Small robots drive on this wheel, which pushes onto a servo's shaft. Heights are from the servo's front face.
- Shaft: 25-tooth spline, 5.9 mm over tips and 5.3 mm at the roots, height 1.8 to 5.9 mm. A 2.6 × 8 screw with a 5 mm head enters its end.
- A fixed boss 12.8 mm across stands 1.5 mm high round the shaft.
- Tyre: rubber, 44.8 mm bore, height 5 to 13 mm, with an inner groove 0.8 mm deep from 7.4 to 10.6 mm. It is stretched on by about 3%.
- Loads: 10 N of weight; 1.18 N·m if the wheel jams.
- It must come off by hand once the screw is out, and nothing may stand beyond the tyre's outer face.
- 20,000 a year, light in colour.

ABS is light, tough and takes colour, and the loads allow it. A jam puts 1,180 N·mm / 2.8 mm = 420 N on the spline; over 25 flanks 0.3 mm high and 2.5 mm long that is about 22 MPa.

The moulded socket is 0.04 mm tight on the spline, a push fit without rattle, and the screw only keeps it on. The screw's head sits in an 8 mm well on a 1.1 mm floor. The hub is 14.4 mm across and stops 1 mm above the fixed boss. A groove from behind cores it out, so that no thick mass sinks or warps the socket.

Eight spokes, 5 mm wide, join it to a rim of 46.3 mm outside and 44 mm inside. They are 2.4 mm thick near the hub and fall by 1 mm toward the rim. Each has two 2.2 mm holes. A ridge 0.8 mm high and 3.2 mm wide locks the tyre sideways.

The part in build123d (millimetres):

```python
"""Wheel. Z runs outward along the shaft, and the servo's front face is at Z = 7: take 7 off a Z for the brief's height."""

import math
from build123d import *

DRAFT = 0.6
TAPER = math.tan(math.radians(DRAFT))
LEAD_IN, PLAY, INSIDE_R, HUB_FILLET_R = 0.3, 0.1, 0.35, 0.8
SHAFT_TOP_Z = 12.9
SPLINE_TEETH, SPLINE_D, SPLINE_ROOT_D, SPLINE_TIGHT = 25, 5.9, 5.3, 0.04  # the 25-tooth servo spline, a light push fit in the wheel
WHEEL_BACK_Z, WHEEL_FACE_Z, RIM_D, RIM_BORE = 12, 20, 46.3, 44
SPOKES, SPOKE_W, SPOKE_BACK_Z, SPOKE_FALL, FLAT_D = 8, 5, 17.6, 1, 26
ROOT_R, TIP_R = 2.3, 0.8
HOLE_D, HOLE_CIRCLES = 2.2, (25, 15.5)
HOLE_END_Z = SPOKE_BACK_Z - HUB_FILLET_R - PLAY  # the inner holes run through the hub's fillet
HUB_D, HUB_Z, WELL_D, WELL_Z, WHEEL_SCREW_CLEAR_D = 14.4, 9.5, 8, 14, 2.8
HUB_GROOVE_D, HUB_GROOVE_W = 10.6, 1.4
RIDGE_H = 0.8
RIDGE_W = 3.2


def drafted(plan, z0, z1, draft=DRAFT):
    """Solids that have this plan at z0 and narrow toward z1."""
    solids = [Solid.extrude_taper(face if face.normal_at().Z > 0 else -face, (0, 0, abs(z1 - z0)), draft) for face in plan.faces()]
    return [(solid if z1 > z0 else solid.mirror(Plane.XY)).translate((0, 0, z0)) for solid in solids]


def pegs(places, d, z0, z1, draft=DRAFT, lead_in=0.0, tip=0.0):
    """Round posts or cored holes, d across at z0 and narrowing toward z1; lead_in flares the start, tip chamfers the end."""
    way = math.copysign(1, z1 - z0)
    r0, r1 = d / 2, d / 2 - abs(z1 - z0) * math.tan(math.radians(draft))
    start = [(r0 + lead_in, z0), (r0, z0 + way * lead_in)] if lead_in else [(r0, z0)]
    end = [(r1, z1 - way * tip), (r1 - tip, z1)] if tip else [(r1, z1)]
    peg = Solid.revolve(section([(0, z0), *start, *end, (0, z1)]), 360, Axis.Z)
    return [peg.translate((x, y, 0)) for x, y in places]


def level_edges(part, *heights):
    return [e for e in part.edges() if any(all(abs((e @ share).Z - z) < 1e-4 for share in (0, 0.5, 1)) for z in heights)]


def inside_corners(part, *heights):
    """The edges at these heights where a wall or boss meets a floor."""
    return ShapeList(e for e in level_edges(part, *heights) if e.is_interior)


def section(points):
    """A face in the XZ plane through (radius, z) points."""
    return Face(Wire.make_polygon([(r, 0, z) for r, z in points]))


def polar(r, angle):
    return r * math.cos(angle), r * math.sin(angle)


def spline_plan(z, play=0.0):
    step = 2 * math.pi / SPLINE_TEETH
    tooth = [(SPLINE_ROOT_D, -0.36), (SPLINE_D, -0.14), (SPLINE_D, 0.14), (SPLINE_ROOT_D, 0.36)]
    with BuildSketch(Plane.XY.offset(z)) as plan:
        Polygon(*[polar((d + play) / 2, (k + share) * step) for k in range(SPLINE_TEETH) for d, share in tooth], align=None)
    return plan.sketch


def wheel_holes():
    """The cores of the outer and the inner ring of holes, one on each spoke."""
    return [pegs([polar(circle / 2, 2 * math.pi * k / SPOKES) for k in range(SPOKES)], HOLE_D, WHEEL_FACE_Z, HOLE_END_Z) for circle in HOLE_CIRCLES]


rim, bore, ridge_z = RIM_D / 2, RIM_BORE / 2, SPOKE_BACK_Z - RIDGE_W
front, back = (WHEEL_FACE_Z - SPOKE_BACK_Z) * TAPER, (SPOKE_BACK_Z - WHEEL_BACK_Z) * TAPER
spoke_end_z = WHEEL_FACE_Z - SPOKE_FALL
half = math.pi / SPOKES
apex = SPOKE_W / 2 / math.sin(half)
with BuildSketch() as window:
    with Locations(polar(apex, half)):
        Polygon((0, 0), (RIM_D, 0), polar(RIM_D, 2 * half), align=None)
    Circle(bore + front, mode=Mode.INTERSECT)
    fillet(window.vertices().sort_by_distance((0, 0, 0))[1:], TIP_R)
    fillet(window.vertices().sort_by_distance((0, 0, 0))[0], ROOT_R)
with BuildPart() as wheel:
    revolve(section([
        (0, HUB_Z), (HUB_D / 2, HUB_Z), (HUB_D / 2 + (SPOKE_BACK_Z - HUB_Z) * TAPER, SPOKE_BACK_Z), (bore, SPOKE_BACK_Z),
        (bore + back, WHEEL_BACK_Z), (rim - back, WHEEL_BACK_Z), (rim, ridge_z), (rim + RIDGE_H, ridge_z + LEAD_IN),
        (rim + RIDGE_H, SPOKE_BACK_Z), (rim, SPOKE_BACK_Z), (rim - front, WHEEL_FACE_Z), (bore + front, WHEEL_FACE_Z),
        (bore + (spoke_end_z - SPOKE_BACK_Z) * TAPER, spoke_end_z), (FLAT_D / 2, WHEEL_FACE_Z), (0, WHEEL_FACE_Z)]), Axis.Z)
    fillet(inside_corners(wheel.part, SPOKE_BACK_Z).sort_by(SortBy.RADIUS)[0], HUB_FILLET_R)
    with PolarLocations(0, SPOKES):
        add(drafted(window.sketch, WHEEL_FACE_Z, SPOKE_BACK_Z), mode=Mode.SUBTRACT)
    for holes in wheel_holes():
        add(holes, mode=Mode.SUBTRACT)
    # A groove cores out the hub from behind.
    inner, outer, slope = (HUB_GROOVE_D - HUB_GROOVE_W) / 2, (HUB_GROOVE_D + HUB_GROOVE_W) / 2, (SHAFT_TOP_Z - HUB_Z) * TAPER
    revolve(section([(inner, HUB_Z), (outer, HUB_Z), (outer - slope, SHAFT_TOP_Z), (inner + slope, SHAFT_TOP_Z)]), Axis.Z, mode=Mode.SUBTRACT)
    fillet(inside_corners(wheel.part, SHAFT_TOP_Z), INSIDE_R)
    # The screw's well, and the splined socket behind it.
    add(pegs([(0, 0)], WELL_D, WHEEL_FACE_Z, WELL_Z), mode=Mode.SUBTRACT)
    fillet(inside_corners(wheel.part, WELL_Z), HUB_FILLET_R)
    add(pegs([(0, 0)], WHEEL_SCREW_CLEAR_D, WELL_Z, SHAFT_TOP_Z, draft=0), mode=Mode.SUBTRACT)
    extrude(spline_plan(HUB_Z, -SPLINE_TIGHT), amount=SHAFT_TOP_Z - HUB_Z, mode=Mode.SUBTRACT)
    add(pegs([(0, 0)], SPLINE_D + 2 * LEAD_IN, HUB_Z, HUB_Z + 3 * LEAD_IN, draft=45), mode=Mode.SUBTRACT)

result = wheel.part
```
